A spring-loaded pin locks a sliding bar rest to its post on a squat rack, carrying 1,472 N across its axis; 10,000 are needed a year. From the slider's outer face, inward: its 3 mm wall has an 11 mm hole, and the post's 1.5 mm wall, also with an 11 mm hole, begins at 5 mm. Inside the post slides a column, whose 2 mm wall, with a 13 mm hole, begins at 7.5 mm; the pin also holds this column, unloaded, while the column's own pin is moved. Outward: a housing of 18.5 mm bore holds a fixed guide from 15 to 44 mm, with a pocket for a spring (14 mm outside, 11.6 mm inside, 17 to 37 N) and then a 10.5 mm hole, and a pull handle with an M8 thread seats at 45 mm.

The pin has one wide seat on a thin stem. Turned from bar, about two thirds of the steel would become swarf, so it is cold headed from 23MnB4, thread rolled, hardened to class 8.8 and zinc plated.

The nose is 10 mm in diameter and 15 mm long, so it goes 10 mm past the post's face and right through the column's wall, which ends at 9.5 mm. Its tapered tip finds the hole. Shear is 1,472 / 78.5 = 19 MPa. Between the middles of the two walls, 4.25 mm apart, bending is 1,472 × 4.25 / 98 = 64 MPa.

The seat, 17.5 mm across and 3 mm thick, carries the spring and ends the stroke both ways: on the slider's face, and on the guide after 12 mm. The tip is then 2 mm clear of the post.

A 10 mm stem runs through the guide to a shoulder at 45 mm. The handle seats there, 1 mm clear of the guide, on an M8 thread.

CAD program (CadQuery, mm):

```python
"""Plunger."""

import cadquery as cq

PIN = 10
CHAMFER = 1
BARREL_L = 37
GUIDE_HEAD_L = 7
RELIEF_L = 2
NOSE_L, SEAT, SEAT_L = 15, 17.5, 3
SHANK = 8
SHANK_PITCH = 1.25
SHANK_BLANK = 7.2
SHANK_THREAD = 16
RUN_OUT = 3
HANDLE_GAP = 1
HANDLE_AT = BARREL_L + GUIDE_HEAD_L + HANDLE_GAP
THREAD_AT = HANDLE_AT + RELIEF_L
PLUNGER_END = HANDLE_AT + RUN_OUT + SHANK_THREAD


def plunger_profile(end=SHANK):
    """Nose, spring seat (at z = 0), which ends the stroke both ways, the handle's shoulder, and the threaded end."""
    steps = [(0, -NOSE_L), (PIN - 2 * CHAMFER, -NOSE_L), (PIN, 2 * CHAMFER - NOSE_L), (PIN, 0), (SEAT, 0), (SEAT, SEAT_L), (PIN, SEAT_L),
             (PIN, HANDLE_AT), (SHANK_BLANK, HANDLE_AT), (SHANK_BLANK, THREAD_AT), (end, THREAD_AT + SHANK_PITCH / 2),
             (end, PLUNGER_END - CHAMFER), (SHANK - 2 * CHAMFER, PLUNGER_END), (0, PLUNGER_END)]
    return [(d / 2, z) for d, z in steps]


plunger = (
    cq.Workplane("XZ")
    .polyline(plunger_profile())
    .close()
    .revolve(360, (0, 0, 0), (0, 1, 0))
)

result = plunger
```
